- Runs across a dog pen's wall panel and ties its upright wires to the frame. Four are used in each panel, at heights where the legs are straight.
- Datum: middle of the panel, on the frame's front face.
- The two legs are 15 mm wide with 1.5 mm rounded edges. Their inner faces are at x = ±378.5.
- Twenty uprights of 2.3 mm wire cross behind it, evenly spaced from x = −374 to 374.
- Each end must still reach the flat of a leg when the mesh sits 1.5 mm off centre.
- Load: up to 150 N outward near the middle.
- Mesh wire comes in 2.3 and 3 mm.
- Rain and sun all summer.
- 840,000 a year.

As a beam this wire would be hopeless: 150 × 757 / 8 / 2.65 = 5,400 MPa. It has to pull as a tie and share the push with the rest of the mesh, so both ends are fixed to the legs. How far the mesh gives is still to be tested.

I take the 3 mm wire, which as a tie is (3 / 2.3)² = 1.7 times as stiff and as strong as the 2.3 mm one. At 767 mm long it laps each leg by 5 mm. With 1.5 mm of misfit, 3.5 mm is left, 2 mm of it on the flat beyond the rounded edge, for the tack.

It is S355, straightened and cut square from coil. The ends need no chamfer, as they lie on the tubes under their tacks. One length serves all four heights. Powder coat covers wire and welds together.

The model, in CadQuery:

```python
"""Wall cross wire, along x. The origin is at the middle of its axis, 1.5 mm in front of the frame's front face."""

import cadquery as cq

WIDTH = 787
TUBE = 15
WALL_SPAN = WIDTH - 2 * TUBE
CROSS_D = 3
LAP = 5  # wire ends lap the tubes' faces under their tacks, which takes up 1.5 of misfit each way
length = WALL_SPAN + 2 * LAP

result = cq.Workplane("YZ").circle(CROSS_D / 2).extrude(length / 2, both=True)
```
